Four motor controllers sit in the foam-cored wing of each drone, and each needs a holder that lets it be unscrewed from below. A controller is a 36 × 66 mm case of 92 g. Taking its upward-facing back as datum, its four lugs, 8 mm wide, have their upper faces 7.5 mm below, with M3 holes on 27 × 76 mm. Its fins and fan hang in the open air underneath, and its leads leave the case at both ends, between the lugs. The tighter of its places, between the wing's two tubes, is 52 mm wide and 114 mm long, with 6 mm free above the back and the wing's skin at least 9 mm below it. A hard landing loads it with 10 N, and the case may reach 80 °C. The holder is bonded into the foam. Yearly need: 480.

The load is only 2.5 N a screw, so lightness, lasting threads and a good bond to the foam decide. An inverted tray of PA12 with 1.6 mm walls, open at both ends, does it. Sintering forms tray and bosses together without a mould, and nylon bears the 80 °C.

The tray is 39.6 mm wide and 84 mm long, which leaves 0.2 mm beside the case and, at the tighter place, 6 mm to the tube on each side. Its walls give the adhesive an area along the foam.

Four bosses stand in the corners beyond the case's ends. They reach down 7.7 mm from the roof, so the lugs seat on them while the case's back keeps 0.2 mm of air. Each has a 4 mm hole for a brass M3 insert, since the screws are undone at repairs. All of them go in from below.

A 24 × 54 mm window in the roof saves material where nothing bears.

The part in CadQuery (millimetres):

```python
"""Controller cradle. It is bonded in a window of the core. The controller's lugs are screwed to its four bosses, and it comes out from below.
z = 0 is the underside of the roof, 0.2 above the case's back."""

import cadquery as cq

PRINTED = 1.6  # wall of the tray
PLAY = 0.2  # beside the case and over its back
LIFT_ESC = (36, 66, 18)
ESC_SCREWS, ESC_LUG = (27, 76), (8, 2, 7.5)  # four M3; a lug's width and thickness, and how far it lies from the case's back
CRADLE = LIFT_ESC[0] + 2 * (PRINTED + PLAY)
CRADLE_LENGTH = ESC_SCREWS[1] + ESC_LUG[0]

wide, _, drop = ESC_LUG
tray = cq.Workplane("XY", origin=(0, 0, PRINTED)).rect(CRADLE, CRADLE_LENGTH).extrude(-10)
inside = cq.Workplane("XY").rect(CRADLE - 2 * PRINTED, CRADLE_LENGTH).extrude(-10)
bosses = (
    cq.Workplane("XY")
    .rarray(ESC_SCREWS[0] + 2, ESC_SCREWS[1], 2, 2)
    .rect(wide + 2, wide)
    .extrude(-drop - PLAY)
)
window = (
    cq.Workplane("XY")
    .rect(LIFT_ESC[0] - 12, LIFT_ESC[1] - 12)
    .extrude(PRINTED)
    .edges("|Z")
    .fillet(6)
)

result = (
    tray.cut(inside)
    .union(bosses)
    .faces(">Z")
    .workplane(origin=(0, 0, PRINTED))
    .rarray(*ESC_SCREWS, 2, 2)
    .hole(4)
    .cut(window)
)
```
